The part runs from a robot's elbow housing to its wrist. Distances are along it, from the elbow axis.

- Elbow housing: face at 230, 288 across; ten M8 screws come through it on a 218 circle, in steps of 30 degrees with none at 75 and 105.
- Motor plate: 238 across from 230 to 240, with a 202 mm pilot that reaches back to 227 in the elbow housing. The ten M8 pass through it, and six M6 on a 220 circle hold it to this part. Its three gearheads, 50 across and in line with the shafts, reach to 287.
- Wrist: face at 1,017, 188 across; six M5 screws on a 175 circle from 0 degrees, two 6 mm dowels on a 152 circle at 205 and 335 degrees.
- Three 20 mm shafts, on a 135 circle at 30, 90 and 150 degrees, run from the gearheads to the wrist. A clamp screw on each, at 302, must be reached from outside.
- A conduit comes from outside, at 270 degrees, into a 60 mm guide in the middle of the wrist's face. Its clamp sits at 647, 90 mm off the centre line, on two M8, 96 apart.

The wrist weighs 15 kg, and 10 kg of payload hangs 550 mm beyond its face. The elbow drive peaks at 1,200 Nm. Inside is air at 0.1 bar. 200 a year.

Two things must share the wrist's face: three shafts inside and a conduit that dives in from outside. So the shell is a cone whose shaft side stays round, while the conduit side flattens toward the wrist and ends in a sloping trough.

Such a shape is best cast. I use A356 in a cored sand mould, with both ends and the clamp's pad milled. Strength is no issue. The weakest section lies just behind the wrist's flange, where the trough leaves about 60 cm³; even the elbow's whole 1,200 Nm would give only 20 MPa there, and A356 yields at some 80 MPa as cast. The 6 mm wall is there for the casting.

At the elbow end a 22 mm ledge inside the bore takes the M8 and M6 threads and seats the motor plate. The wrist end is a flange, 14 mm thick at its rim and 20 mm inside the shell, with the guide's bore and one curved slot for all three shafts. The dowel holes are 6.03 mm, a slip fit.

Three threaded holes, M10 x 1, lead to the clamp screws and are plugged in service, so the air stays in. A fourth, at 475 on the conduit's side, leads to no clamp and stays plugged. An M12 x 1.5 port near the elbow takes an air outlet valve.

CAD program (CadQuery, mm):

```python
"""Forearm. Z runs from the elbow axis to the wrist, which begins with a gear plate and then the collar. The near side, where the conduit lies, is -Y, and the far side +Y."""

import math
import cadquery as cq


def sin(degrees):
    return math.sin(math.radians(degrees))


def cos(degrees):
    return math.cos(math.radians(degrees))


def polar(radius, angle, centre=(0, 0)):
    return (centre[0] + radius * cos(angle), centre[1] + radius * sin(angle))


def circle_of(count, radius, start=0, centre=(0, 0)):
    return [polar(radius, start + 360 * k / count, centre) for k in range(count)]


FOREARM = 1220  # elbow axis to the middle of the wrist
OBLIQUE = 35  # each bend joint against the centre line; the wrist tilts four times this
OBLIQUE_LEG = 79  # along an oblique axis, from the centre line to where the two axes meet
HALF_WRIST = OBLIQUE_LEG * cos(OBLIQUE)
LEAD_IN = 0.8  # chamfer at the mouth of a milled seat
DRAFT = 2
STAGES = {"turn": (1.5, 32, 176, 20), "shoulder": (1.5, 46, 212, 24), "elbow": (1.25, 30, 130, 16), "wrist": (1.5, 17, 73, 10)}
CENTRES = {name: module * (pinion + wheel) / 2 for name, (module, pinion, wheel, _) in STAGES.items()}
HOLDER_HALF = 60
HOLDER_WIDTH = 44
HOLDER_PITCH = 96
BARREL_END = 230
BULKHEAD_RADIUS, BULKHEAD_THICK, BULKHEAD_PILOT = 119, 13, 3  # it lies in the forearm, and pilots that in the elbow housing
BULKHEAD_AT = BARREL_END - BULKHEAD_PILOT
LEDGE_FACE, LEDGE_END, LEDGE_BORE = BULKHEAD_AT + BULKHEAD_THICK, BARREL_END + 32, 97  # the forearm's flange behind it
BULKHEAD_SCREWS = circle_of(6, 110)
FOREARM_SCREWS = [polar(109, a) for a in range(135, 406, 30)]  # each in line with the opening in the elbow housing, through which it is driven
TUBE_ANGLES = {"roll": 30, "bend": 90, "spin": 150}
GEARHEAD = (50, 60)
FOREARM_ROWS = [(BARREL_END, 144, 143), (430, 123, 118), (630, 105, 88), (830, 94, 56), (1010, 88, 24)]  # z, radius, depth of the near half
FOREARM_WALL, FOREARM_FLANGE = 6, 14
TROUGH = (45, 100, -67, 19)  # half width, half depth, centre at the collar, slope
FOREARM_HOLDER = (-90, 647)
FOREARM_PORT = (112, -113, 475)  # the plugged hole in the near side: radius, angle, place along the forearm
OUTLET_AT = (141, BARREL_END + 21)  # the purge air's way out, on the far side
WRIST_AT = FOREARM - HALF_WRIST
COLLAR_RADIUS = 94
PLATE_BACK = -138
FOREARM_END = WRIST_AT + PLATE_BACK
WRIST_SCREWS = circle_of(6, 87.5)
COLLAR_DOWELS = [polar(76, a) for a in (205, 335)]
COLLAR_DOWEL_HOLE = 6.03  # the dowels are tight in the collar and slide into gear plate and forearm
TUBE_BACK = BULKHEAD_AT + GEARHEAD[1] + 3
CLAMP_SCREW_AT = 14.5
CLAMP_AT = TUBE_BACK + 12
ACCESS_RADIUS = 135


def level(z):
    return cq.Workplane("XY", origin=(0, 0, z))


def upright(y, z):
    """An XZ workplane at y and z; it faces -Y."""
    return cq.Workplane("XZ", origin=(0, y, z))


def turned(corners):
    """An outline of (radius, z), revolved about the Z axis."""
    return cq.Workplane("XZ").polyline(corners).close().revolve(360, (0, 0, 0), (0, 1, 0))


def rounded(size, radius):
    return cq.Sketch().rect(*size).vertices().fillet(radius)


def holes(plane, spots, diameter, depth, counterbore=None):
    """Holes that go depth into the plane's face, or out of it if negative; counterbore is (diameter, depth)."""
    drilled = plane.pushPoints(spots).circle(diameter / 2).extrude(-depth)
    if counterbore:
        across, deep = counterbore
        drilled = drilled.union(plane.pushPoints(spots).circle(across / 2).extrude(-deep))
    return drilled


def radial(radius, angle, z, aside=0):
    """A workplane that looks away from the Z axis."""
    origin = (*polar(radius, angle, polar(aside, angle + 90)), z)
    return cq.Workplane(cq.Plane(origin=origin, xDir=(0, 0, 1), normal=(*polar(1, angle), 0)))


HOLDER_SCREWS = [(-HOLDER_PITCH / 2, 0), (HOLDER_PITCH / 2, 0)]
FOREARM_HOLDER_PLANE = upright(*FOREARM_HOLDER)


def forearm_body(wall):
    """A cone whose near half flattens toward the wrist, with the trough in which the hose dives to the collar."""
    half_width, half_depth, centre, slope = TROUGH
    sections = []
    for k, (z, radius, depth) in enumerate(FOREARM_ROWS):
        middle = cq.Vector(0, 0, z - 12 * (k == 0))
        far = cq.Edge.makeCircle(radius - wall, middle, angle1=0, angle2=180)
        near = cq.Edge.makeEllipse(radius - wall, depth - wall, middle, angle1=180, angle2=360)
        sections.append(cq.Wire.assembleEdges([far, near]))
    body = cq.Workplane(obj=cq.Solid.makeLoft(sections))

    reach = cq.Vector(0, sin(slope), cos(slope)) * 420
    start = cq.Vector(0, centre, FOREARM_END - FOREARM_FLANGE) - reach
    mouth = cq.Workplane("XY", origin=start.toTuple()).ellipse(half_width + wall, half_depth + wall).val()
    trough = cq.Solid.extrudeLinear(cq.Face.makeFromWires(mouth), reach * 2)
    return body.cut(cq.Workplane(obj=trough))


def forearm_skin():
    back = FOREARM_END - FOREARM_FLANGE
    collar = (
        turned([(0, back - 5), (COLLAR_RADIUS, back), (COLLAR_RADIUS, FOREARM_END), (0, FOREARM_END)])
        .edges("%CIRCLE")
        .edges("<Z")
        .fillet(4)
    )
    holder = (
        upright(-40, FOREARM_HOLDER[1])
        .placeSketch(rounded((2 * HOLDER_HALF + 6, HOLDER_WIDTH + 6), 8))
        .extrude(-FOREARM_HOLDER[0] - 38, taper=DRAFT)
    )
    return (
        forearm_body(0)
        .cut(level(BARREL_END).circle(160).extrude(-20))
        .union(collar)
        .union(holder)
    )


def forearm_room():
    top = FOREARM_END - FOREARM_FLANGE - 6
    inside = turned([(0, LEDGE_END), (BULKHEAD_RADIUS + 5, LEDGE_END), (150, LEDGE_END + 20), (150, top), (0, top)])
    bore = level(BARREL_END - 20).circle(LEDGE_BORE).extrude(LEDGE_END + 10 - (BARREL_END - 20))

    # the curved slot through which the three tubes pass
    middle, half = CENTRES["wrist"], 26 / 2
    first, last = TUBE_ANGLES["roll"], TUBE_ANGLES["spin"]
    slot = (
        level(FOREARM_END - FOREARM_FLANGE - 10)
        .moveTo(*polar(middle + half, first))
        .threePointArc(polar(middle + half, (first + last) / 2), polar(middle + half, last))
        .threePointArc(polar(half, last + 90, polar(middle, last)), polar(middle - half, last))
        .threePointArc(polar(middle - half, (first + last) / 2), polar(middle - half, first))
        .threePointArc(polar(half, first - 90, polar(middle, first)), polar(middle + half, first))
        .close()
        .extrude(FOREARM_FLANGE + 20)
    )
    return forearm_body(FOREARM_WALL).intersect(inside).union(bore).union(slot)


GUIDE_SEAT = 60
OUTLET_PLANE = cq.Workplane("ZX", origin=(0, *OUTLET_AT))
ACCESS_PLANES = [radial(ACCESS_RADIUS, angle, CLAMP_AT, CLAMP_SCREW_AT) for angle in TUBE_ANGLES.values()] + [radial(*FOREARM_PORT)]

back, front = level(BARREL_END), level(FOREARM_END)
seat_lead_in = cq.Solid.makeCone(
    BULKHEAD_RADIUS + LEAD_IN, BULKHEAD_RADIUS - 1, LEAD_IN + 1, cq.Vector(0, 0, BARREL_END), cq.Vector(0, 0, 1)
)

forearm = (
    forearm_skin()
    .cut(forearm_room())
    .cut(holes(back, [(0, 0)], 2 * BULKHEAD_RADIUS, BARREL_END - LEDGE_FACE))
    .cut(cq.Workplane(obj=seat_lead_in))
    .cut(holes(level(LEDGE_FACE), FOREARM_SCREWS, 8, LEDGE_FACE - LEDGE_END))
    .cut(holes(level(LEDGE_FACE), BULKHEAD_SCREWS, 6, -16))
    .cut(holes(OUTLET_PLANE.workplane(offset=3), [(0, 0)], 10.5, 50, (12, 22)))  # M12 x 1.5
)
for plane in ACCESS_PLANES:
    forearm = forearm.cut(holes(plane.workplane(offset=3), [(0, 0)], 10, 13))  # M10 x 1
forearm = (
    forearm
    .cut(holes(front, [(0, 0)], GUIDE_SEAT, FOREARM_FLANGE + 5, (GUIDE_SEAT + 8, 4)))
    .cut(holes(front, WRIST_SCREWS, 5, 12.5))
    .cut(holes(front, COLLAR_DOWELS, COLLAR_DOWEL_HOLE, FOREARM_FLANGE + 3))
    .cut(FOREARM_HOLDER_PLANE.placeSketch(rounded((2 * HOLDER_HALF + 20, HOLDER_WIDTH + 10), 5)).extrude(10))
    .cut(holes(FOREARM_HOLDER_PLANE, HOLDER_SCREWS, 8, 16))
)

result = forearm
```
